- Lets an operator part sewing thread by hand on top of a bobbin winder.
- Thread is 0.2 to 0.3 mm thick and breaks at 10 N. It is drawn in taut from the front, close to the top face.
- Datum: the front fixing screw; y runs back.
- Two 2.9 mm pan-head screws, heads 5.5 mm across, at (0, 0) and (-1.7, 5.6).
- It rests on an oblong pad, 6.4 mm wide round both screws and 0.8 mm above a flat plastic top. The flat runs at least 12 mm to the left and 20 mm to the front.
- Hands pass over it all day, so fingers must not meet the edge by accident.
- Replaceable from above.
- 20,000 a year.

A fixed blade needs a hard edge that doesn't rust under fingers, so I take 0.8 mm strip of 420 stainless, stamp it, harden it and grind the edge.

The pad holds the blade 0.8 mm off the top, which is room for the thread. The front lip is 12.4 mm wide and turned up 20°, so thread pulled along the top slides under it. From there it runs into a notch that opens to the left behind the hook, 8.1 mm in front of the first screw.

The cutting edge runs back from the notch for 5.5 mm. Its 25° bevel is 0.8 / tan 25° = 1.7 mm wide and on the upper face, where a wheel reaches it. The sharp line is therefore at the underside. It lies about 3 mm inside the notch's mouth, and the hook stands in front of it. The hook alone doesn't keep fingers off: with a plain side behind the edge, the mouth would be about 18 mm wide, and a 14 mm fingertip pushed in from the left would touch the edge. So a horn behind the edge reaches as far left as the hook, to x = -6.2, with its front corner at y = -2.9 and rounded by 1 mm. The mouth is 8.7 mm wide, and the same fingertip stops about 2 mm short of the edge. The horn's root is rounded by 0.4 mm just past the edge's end, which leaves the wheel its way to the bevel.

Two 3.1 mm holes fit the screws. All the free corners except the notch and the horn's root are rounded by 1 mm or more.

The part in OpenSCAD (millimetres):

```openscad
// Cutter.

$fn = 96;

CUTTER_T = 0.8;
CUTTER_HOLES = [[0, 0], [-1.7, 5.6]];
CUTTER_HOLE_D = 3.1;
HOOK_W = 12.4;
LIP_Y = -13;
LIP_L = 3.4;
LIP_ANGLE = 20;
LIP_R = 1.2;
LIP_CORNER = 1.5;
NOTCH = [-1.2, -8.1];
EDGE_L = 5.5;
BEVEL = 25;
CUTTER_LEFT = [[-3.03, -2.5, 0.4], [NOTCH[0], NOTCH[1], 0.4], [-HOOK_W / 2, -11.6, 1]];  // from the horn's root, just past the edge's end
CUTTER_RIGHT = [[HOOK_W / 2, -7.2, 8], [1.1, 10.8, 3]];
CUTTER_HORN = [[-HOOK_W / 2, 8.4, 3], [-HOOK_W / 2, -2.9, 1]];  // keeps fingers off the edge
EDGE_WAY = [CUTTER_LEFT[0][0] - NOTCH[0], CUTTER_LEFT[0][1] - NOTCH[1]];
eps = 0.001;

function xy(c) = [c[0], c[1]];
function unit(v) = v / norm(v);

// Half the angle at corner c, between corners a and b
function half_angle(a, c, b) = acos(unit(xy(a) - xy(c)) * unit(xy(b) - xy(c))) / 2;

// Distance from corner c to the ends of its arc
function setback(a, c, b) = c[2] / tan(half_angle(a, c, b));

// Points of the arc that rounds corner c, between corners a and b
function arc(a, c, b) =
    let (
        u = unit(xy(a) - xy(c)),
        v = unit(xy(b) - xy(c)),
        r = c[2],
        half = half_angle(a, c, b),
        centre = xy(c) + unit(u + v) * r / sin(half),
        start = xy(c) + u * setback(a, c, b) - centre,
        from = atan2(start[1], start[0]),
        sweep = sign(v[0] * u[1] - v[1] * u[0]) * (180 - 2 * half),
        steps = ceil($fn * abs(sweep) / 360)
    )
    [for (i = [0 : steps]) centre + r * [cos(from + sweep * i / steps), sin(from + sweep * i / steps)]];

// A face from [x, y, radius] corners, counter-clockwise.
module rounded(corners) {
    n = len(corners);
    polygon([
        for (i = [0 : n - 1])
            each corners[i][2] > 0
                ? arc(corners[(i + n - 1) % n], corners[i], corners[(i + 1) % n])
                : [xy(corners[i])]
    ]);
}

// A sheet's bend, starting at y, and the face (drawn from y = 0 on) that it turns up.
module flange(y, width, thickness, radius, angle) {
    translate([0, y, thickness + radius]) {
        rotate([0, 90, 0])
            rotate_extrude(angle = angle)
                translate([radius, -width / 2])
                    square([thickness, width]);
        rotate([angle, 0, 0])
            translate([0, 0, -thickness - radius])
                linear_extrude(thickness)
                    children();
    }
}

module lip() {
    rounded([
        [-HOOK_W / 2, -eps, 0],
        [HOOK_W / 2, -eps, 0],
        [HOOK_W / 2, LIP_L, LIP_CORNER],
        [-HOOK_W / 2, LIP_L, LIP_CORNER]
    ]);
}

// A profile swept along the ground edge, from a distance off the notch to the edge's end
module along_edge(start) {
    translate([NOTCH[0], NOTCH[1], 0])
        rotate([0, 0, atan2(-EDGE_WAY[0], EDGE_WAY[1])])
            rotate([90, 0, 0])
                translate([0, 0, -EDGE_L])
                    linear_extrude(EDGE_L - start)
                        children();
}

difference() {
    union() {
        linear_extrude(CUTTER_T)
            rounded(concat(
                CUTTER_LEFT,
                [[-HOOK_W / 2, LIP_Y - eps, 0], [HOOK_W / 2, LIP_Y - eps, 0]],
                CUTTER_RIGHT,
                CUTTER_HORN
            ));
        rotate([0, 0, 180])
            flange(-LIP_Y, HOOK_W, CUTTER_T, LIP_R, LIP_ANGLE)
                lip();
    }

    for (p = CUTTER_HOLES)
        translate([p[0], p[1], -eps])
            cylinder(d = CUTTER_HOLE_D, h = CUTTER_T + 2 * eps);

    // Ground edge, running back from the notch
    top = [(CUTTER_T + eps) / tan(BEVEL), CUTTER_T + eps];
    // Beside the notch's fillet, which stands outside the edge and keeps a thin web to it
    along_edge(0)
        polygon([[0, eps], [eps / tan(BEVEL), eps], top, [0, top[1]]]);
    // Past the fillet, out through the side
    along_edge(setback(CUTTER_LEFT[0], CUTTER_LEFT[1], CUTTER_LEFT[2]) - eps)
        polygon([[-eps, -eps * tan(BEVEL)], top, [-eps, top[1]]]);
}
```
